Light has to reach a data-centre aisle through a 1,038 × 506 mm window in its roof panel, and this part closes that window. Measured outward from the window's edge, it rests on a soft seal from 1.5 to 11.5 mm, and 8 mm sleeves stand with their centres at 20 mm on all four sides. Clamping strips sit 8 mm above the frame; the seal needs at least 3 mm of that height when squeezed. The part bears its own weight and 30 Pa, and may sag 4 mm when new and weigh 3.5 kg. Temperatures run from 15 to 45 °C, and humidity varies. The panel is built to a tight cost, 1,500 a year, and nobody walks on it.

Clear acrylic, 4 mm thick, sawn from sheet with its film on. Glass of that thickness would weigh 5.7 kg; this weighs 1,064 × 532 × 4 mm³ × 1.19 g/cm³ = 2.7 kg. Polycarbonate costs more and bends more.

Supported 519 mm apart across its width, the pane sags about 3 mm under its weight and 30 Pa. At 3 mm thick it would sag 6 mm. The 4 mm also leaves 4 mm of the clamping height for the seal.

The outline is 1,064 × 532 mm, a lap of 13 mm all round that covers the full width of the seal. It leaves 3 mm to the sleeves at every edge. Over 30 K the length grows 1,064 × 70×10⁻⁶ × 30 = 2.2 mm, and the rest of the play is for damp.

There are no holes. The sleeves locate the pane by its edges, so no crack can start at a fixing, and each piece needs only straight cuts.

CAD program (OpenSCAD, mm):

```openscad
// Pane, centred on the window: its face under the clamping strips is on z = 0, and the seal's side is toward -z.

$fn = 96;

window_l = 1038;
window_w = 506;
pane_lap = 13;  // leaves 3 to the spacers at each edge, for heat and damp
pane_t = 4;
pane_l = window_l + 2 * pane_lap;
pane_w = window_w + 2 * pane_lap;

module pane() {
    translate([-pane_l / 2, -pane_w / 2, -pane_t])
        cube([pane_l, pane_w, pane_t]);
}

pane();
```
